This shaft carries a robot's wheel on one side of a gearbox and its last gear on the other. From the gearbox's mounting face, forwards positive, it turns in a 4.00 mm bush from −8.5 to +2.5 mm; a gear 4.2 mm wide with a 3.00 mm bore belongs 0.1 mm behind the bush, and a wheel coupler of 4 mm bore starts at +4 mm, with a clamping screw at +8 mm and another screw's tip at +14.5 mm. The wheel loads it at +25.5 mm with 7 N as the robot drives with its payload and with 25 N when the robot is pressed down, and with 0.3 N·m, and may pull or push along the axis, which only the bush's two ends can resist; an 8 mm hole surrounds the shaft just ahead of the face, and 6,000 are needed a year.

The running diameter is 3.96 mm in the 4.00 mm bush. Behind it the shaft steps down to 3.02 mm over 4.2 mm, where the gear is pressed on against the shoulder. Held by its press fit, the gear also stops a pull on the wheel.

A push is stopped by a clip just ahead of the bush, in a groove 3.2 mm across. The 7 mm clip fits the 8 mm hole and ends short of the coupler. The groove is the weakest section: 25 × 22.9 / 3.22 = 178 MPa in bending. C45, hardened, yields at 490 MPa or more and bears this at rest. As the shaft turns, the bending reverses, and the groove's sharp corners raise it about threefold. Driving gives 3 × 7 × 22.9 / 3.22 = 149 MPa, under the 250 or so that the steel bears for good. Turning under 25 N would give some 530 MPa and in time crack the shaft, so the robot must not be driven for long while pressed down.

The shaft ends at +12 mm, clear of the far screw, and is 24.8 mm long. Its last 8 mm has a flat 1.5 mm from the axis for the clamping screw. Ends and groove are turned, the flat is milled, and the shaft is then hardened and ground.

CAD program (CadQuery, mm):

```python
"""Output shaft. z = 0 is its gear end, 12.8 mm behind the gearbox's mounting face; z points to the wheel."""

import cadquery as cq

SHEET = 3
PLATE_L = 150
FACE_Y = PLATE_L / 2 - SHEET
BOSS_H = 2.5
BUSH_L = 11
PRESS, END_PLAY, LEAD_IN = 0.02, 0.1, 0.3
SHAFT_D = 3.96
SHAFT_OUT = 12
SHAFT_FLAT = 1.5
FLAT_L = 8
SEAT_D = 3  # under the output gear
GROOVE_D = 3.2
GROOVE_W = 0.65
BUSH_Y = FACE_Y + BOSS_H - BUSH_L
OUTPUT_W = 4.2
OUTPUT_Y = BUSH_Y - END_PLAY - OUTPUT_W
GROOVE_AT = FACE_Y + BOSS_H + END_PLAY - OUTPUT_Y
SHAFT_L = FACE_Y + SHAFT_OUT - OUTPUT_Y

r, seat = SHAFT_D / 2, (SEAT_D + PRESS) / 2

# A half section (radius, height), revolved about z.
shaft = (
    cq.Workplane("XZ")
    .polyline([(0, 0), (seat - LEAD_IN, 0), (seat, LEAD_IN), (seat, OUTPUT_W), (r, OUTPUT_W),
               (r, GROOVE_AT), (GROOVE_D / 2, GROOVE_AT), (GROOVE_D / 2, GROOVE_AT + GROOVE_W), (r, GROOVE_AT + GROOVE_W),
               (r, SHAFT_L - LEAD_IN), (r - LEAD_IN, SHAFT_L), (0, SHAFT_L)])
    .close()
    .revolve(360, (0, 0), (0, 1))
)
flat = (
    cq.Workplane("XY", origin=(SHAFT_FLAT, 0, SHAFT_L - FLAT_L))
    .box(r, SHAFT_D, FLAT_L, centered=(False, True, False))
)

result = shaft.cut(flat)
```
